This is the housing of a foot-operated air valve, at 8.6 bar, which feeds a 2.8 mm jet. The datum is where the port axis crosses the upright stem axis. Hoses screw in from both sides with R3/8 taper fittings, through walls 40 mm out. The body hangs under a plate at z 27 on M4 screws at 20 mm to either side along the port axis; the plate has a 27 mm hole for an M20 × 1 cap with an 18 × 1.5 O-ring. A 6 mm stem with a 4 × 1.2 O-ring carries a 13 mm rubber washer in a 15 mm cup, and lifts 8 mm when a treadle pushes it from below, itself rising to z −22. Air pressure should help to shut it. 3,000 a year.

Air at 8.6 bar and threads from several sides want dense metal, so I hot-forge it in CW617N brass and machine only the working faces.

The seat is a 10 mm bore at z 1. Both G3/8 ports lie on one axis, but the 6 mm ways behind them are offset: the inlet runs 4.5 mm above it, over the seat, the outlet 4.5 mm below. Pressure then adds 78.5 × 0.86 = 67 N to shut the valve. A 6 mm way has 28 mm², over four times the jet's 6.

Seat, 17 mm chamber, stem guide and cap thread are cut in one set-up, so the washer lands square. Both O-rings go in from above, over 30° lead-ins that save them from sharp edges.

The barrel is 28 mm across and ends at z −21.5, clear of the treadle. A web 11 mm thick carries the two M4 threads.

The model, in build123d:

```python
"""Valve body. Air comes in at -x over the seat and leaves at +x from under it, so that pressure helps to shut it. Both O-rings go in from above."""

from collections import namedtuple
from math import radians, sin, tan
from build123d import *

Thread = namedtuple("Thread", "d pitch drill")
G3_8 = Thread(16.66, 1.337, 15.25)
PORT_DEPTH = 12.5
TAP_RUNOUT = 2
DRILL_POINT, FACE_STOCK = 140, 1.5
PEDAL_HOUSING = (84, 108, 95)
PEDAL_SHEET = 2
VALVE_Z, VALVE_HALF, VALVE_BOLT_X = 66, 28, 20
VALVE_TOP = PEDAL_HOUSING[2] - PEDAL_SHEET - VALVE_Z
VALVE_BARREL_D, VALVE_PORT_D, VALVE_WEB = 28, 24, (51, 11)
VALVE_BOTTOM, SEAT_Z, SEAT_BORE, THROAT_Z, VALVE_CHAMBER, VALVE_WAY, VALVE_WAY_Z, VALVE_WAY_DEPTH = -21.5, 1, 10, -8, 17, 6, 4.5, 25
STEM_D = 6
VALVE_BOLT_THREAD, VALVE_BOLT_TAPPED = Thread(4, 0.7, 3.3), 10
VALVE_CAP_THREAD = Thread(20, 1, 19)
VALVE_CAP_TAPPED = 10
CAP_RING_SEAT = (20.4, 4)
RING_LEAD_ANGLE, CAP_RING_MOUTH, STEM_RING_MOUTH = 30, 21.6, 6.8  # lead-ins for the O-rings
FLIP = Rot(180, 0, 0)


def sind(angle):
    return sin(radians(angle))


def tand(angle):
    return tan(radians(angle))


def frame(origin, x, z):
    return Location(Plane(origin, x_dir=x, z_dir=z))


def spot(place, x=0, y=0, z=0):
    """A point of a placed piece, in the product."""
    return (place * Pos(x, y, z)).position


def way(place, x=0, y=0, z=1):
    """A direction of a placed piece, in the product."""
    return spot(place, x, y, z) - spot(place)


def contour(corners):
    """A closed wire through corners (x, y) or (x, y, radius)."""
    points, runs = [Vector(c[0], c[1]) for c in corners], []
    for k, (corner, point) in enumerate(zip(corners, points)):
        back, on = (points[k - 1] - point).normalized(), (points[(k + 1) % len(points)] - point).normalized()
        radius, half = corner[2] if len(corner) > 2 else 0, back.get_angle(on) / 2
        crown = point + (back + on).normalized() * (radius / sind(half) - radius) if radius else None
        runs.append((point + back * (radius / tand(half)), crown, point + on * (radius / tand(half))))
    edges = []
    for k, (start, crown, end) in enumerate(runs):
        if (start - runs[k - 1][2]).length > 1e-5:
            edges.append(Edge.make_line(runs[k - 1][2], start))
        if crown is not None:
            edges.append(Edge.make_three_point_arc(start, crown, end))
    return Wire(edges)


def oblong(width, height, radius=0, at=(0, 0)):
    return [(at[0] + a * width / 2, at[1] + b * height / 2, *([radius] if radius else [])) for a, b in ((-1, -1), (1, -1), (1, 1), (-1, 1))]


def pad(corners, start, end, at=Location(), mode=Mode.ADD, taper=0):
    """Extrudes an outline between two heights."""
    with BuildSketch(Plane(at).offset(start)) as sketch:
        add(Face(contour(corners)))
    return extrude(sketch.sketch, amount=abs(end - start), dir=way(at) * (end - start), taper=taper, mode=mode)


def turned(profile, at=Location(), mode=Mode.ADD):
    """Revolves a profile of (r, z) or (r, z, radius) about z."""
    with BuildSketch(Plane(at * Location(Plane.XZ))) as sketch:
        add(Face(contour(profile)))
    return revolve(sketch.sketch, Axis(spot(at), way(at)), mode=mode)


def boss(diameter, start, end, *places, mode=Mode.ADD):
    with Locations(*[place * Pos(0, 0, (start + end) / 2) for place in places or [Location()]]):
        Cylinder(diameter / 2, abs(end - start), mode=mode)


def bore(diameter, start, end, *places):
    boss(diameter, start, end, *places, mode=Mode.SUBTRACT)


def drilled(diameter, depth, *places, point=DRILL_POINT):
    """Holes under z = 0 of their places, with the drill's point beyond the depth."""
    r = diameter / 2
    for place in places:
        turned([(0, 0), (r, 0), (r, -depth), (0, -depth - r * tand(90 - point / 2))], place, Mode.SUBTRACT)


def tapped(size, depth, *places, point=DRILL_POINT):
    drilled(size.drill, depth + TAP_RUNOUT * size.pitch, *places, point=point)
    bore(size.d, -depth, 0, *places)


def faced(diameter, *places):
    """Takes the stock off cast or forged faces."""
    bore(diameter, 0, 4 * FACE_STOCK, *places)


def crowned(diameter, z, sense=1):
    """The profile of a cast or forged end, from its rim to the axis: stock for facing, and a cone for draft."""
    return [(diameter / 2, z + sense * FACE_STOCK, FACE_STOCK), (0, z + sense * (FACE_STOCK + diameter / 2 * tand(7)))]


def blend(builder, radius):
    """Fillets the seam that the last feature made."""
    fillet(builder.edges(Select.NEW), radius)


ALONG_X = frame((0, 0, 0), (0, 1, 0), (1, 0, 0))  # sketch in (y, z)
VALVE_PORTS = [Rot(0, turn, 0) * Pos(0, 0, VALVE_HALF) for turn in (-90, 90)]
VALVE_CROWN, VALVE_FOOT = Pos(0, 0, VALVE_TOP), Pos(0, 0, VALVE_BOTTOM) * FLIP
VALVE_GUIDE = Pos(0, 0, THROAT_Z - (SEAT_BORE - STEM_RING_MOUTH) / 2 / tand(DRILL_POINT / 2))
VALVE_BOLTS = [VALVE_CROWN * Pos(x, 0) for x in (-VALVE_BOLT_X, VALVE_BOLT_X)]


def valve_forging():
    """The outside as forged, parted at y = 0: barrel, two ports, and a web over them for the screws."""
    length, thick = VALVE_WEB
    with BuildPart(mode=Mode.PRIVATE) as forging:
        pad(oblong(length, thick, thick / 2), 0, VALVE_TOP + 0.8)
        fillet(forging.edges().group_by(Axis.Z)[-1], 3)
        turned([*crowned(VALVE_PORT_D, -VALVE_HALF, -1)[::-1], *crowned(VALVE_PORT_D, VALVE_HALF)], ALONG_X * Rot(0, 0, 90))
        blend(forging, 2)
        turned([*crowned(VALVE_BARREL_D, VALVE_BOTTOM, -1)[::-1], (VALVE_BARREL_D / 2, VALVE_TOP + 2.6, 1), (0, VALVE_TOP + 3.9)])
        blend(forging, 0.8)
    return forging.part


with BuildPart() as body:
    add(valve_forging())
    faced(2 * VALVE_HALF, VALVE_CROWN, VALVE_FOOT, *VALVE_PORTS)
    bore(STEM_D, VALVE_BOTTOM, 0)
    drilled(SEAT_BORE, VALVE_TOP - THROAT_Z, VALVE_CROWN)
    bore(VALVE_CHAMBER, SEAT_Z, VALVE_TOP)
    tapped(VALVE_CAP_THREAD, VALVE_CAP_TAPPED, VALVE_CROWN)
    bore(CAP_RING_SEAT[0], -CAP_RING_SEAT[1], 0, VALVE_CROWN)
    for mouth, place in ((CAP_RING_MOUTH, VALVE_CROWN), (STEM_RING_MOUTH, VALVE_GUIDE)):
        turned([(0, 1), (mouth / 2, 1), (mouth / 2, 0), (0, -mouth / 2 / tand(RING_LEAD_ANGLE))], place, Mode.SUBTRACT)
    tapped(G3_8, PORT_DEPTH, *VALVE_PORTS, point=180)
    drilled(VALVE_WAY, VALVE_WAY_DEPTH, *[port * Pos(VALVE_WAY_Z, 0) for port in VALVE_PORTS])
    tapped(VALVE_BOLT_THREAD, VALVE_BOLT_TAPPED, *VALVE_BOLTS)

result = body.part
```
